A drone's speed controller rides on top of its arm tube, just inboard of the motor. This part carries it. x runs outward from the middle of the controller's cover, and z is measured from the tube's axis.

- Tube: 40 mm outside, with a 16 mm wire port in its top at x = −41. The wires rise at a slant, outward.
- Motor: flat underside at z = 24, reaching inboard to x = 63.5, with M3 threads at x = 70.5, y = ±13.
- Motor clamp: begins at x = 77.
- Cover: 122 × 44 mm, standing on z = 24, with M3 threads at x = ±52, y = ±13.
- A strap 12 mm wide passes under the tube at x = −54. Its ears come up against this part from below, for M3 screws at y = ±29.
- Vibration from a two-bladed rotor at up to 4,200 rpm, rain and washing.
- Four per drone, 1,600 a year.

Tube top and motor underside are 4 mm apart, so a flat 4 mm plate fills the step and screws up under the motor with no bends. It is laser-cut from 6061-T6, and its small holes are drilled in a jig.

The plate is 44 mm wide like the cover and runs from x = −61 to 75, which leaves 2 mm to the clamp. At the inboard end it widens to 68 mm over a length of 14 mm, to meet the strap's ears. The strap holes there are tapped M3. Four millimetres give eight turns of thread, so no nuts are needed.

The wires pass through a slot of 24 × 16 mm, from x = −50 to −26. It is longer than the port because the wires lean outward as they rise. Corners have 3 mm radii.

The model, in CadQuery:

```python
"""Controller tray. Here z is measured from its underside, which lies on the tube, 20 mm above the tube's axis."""

import cadquery as cq

MOTOR_R = 750
CLAMP_L = 80
WIRE_R = 592
PORT_D = 16
ESC_R = 633
ESC_L = 122
ESC_W = 44
TRAY_T = 4
TRAY_END = MOTOR_R - CLAMP_L / 2 - 2 - ESC_R
ESC_SCREWS = [(x, y) for x in (-52, 52) for y in (-13, 13)]
TRAY_SCREWS = [(-46.5, y) for y in (-13, 13)]  # from the motor's axis
STRAP_X = -54
STRAP_EAR = 34
STRAP_SCREW = 29
CLEAR = {2.5: 2.9, 3: 3.4, 4: 4.5, 6: 6.6}  # clearance holes, ISO 273 medium

STRAP_HOLES = [(STRAP_X, y) for y in (-STRAP_SCREW, STRAP_SCREW)]

end = cq.Workplane("XY", origin=(-ESC_L / 2, 0, 0))
ears = end.box(ESC_L + 2 * STRAP_X, 2 * STRAP_EAR, TRAY_T, centered=(False, True, False))

tray = (
    end.box(ESC_L / 2 + TRAY_END, ESC_W, TRAY_T, centered=(False, True, False))
    .union(ears)
    .edges("|Z")
    .fillet(3)
    .faces(">Z")
    .workplane(origin=(0, 0, 0))
    .pushPoints([(WIRE_R - ESC_R + 3, 0)])
    .slot2D(24, PORT_D)
    .cutThruAll()
    .pushPoints([(MOTOR_R - ESC_R + x, y) for x, y in TRAY_SCREWS] + ESC_SCREWS)
    .hole(CLEAR[3])
    .pushPoints(STRAP_HOLES)
    .hole(3)
)

result = tray
```
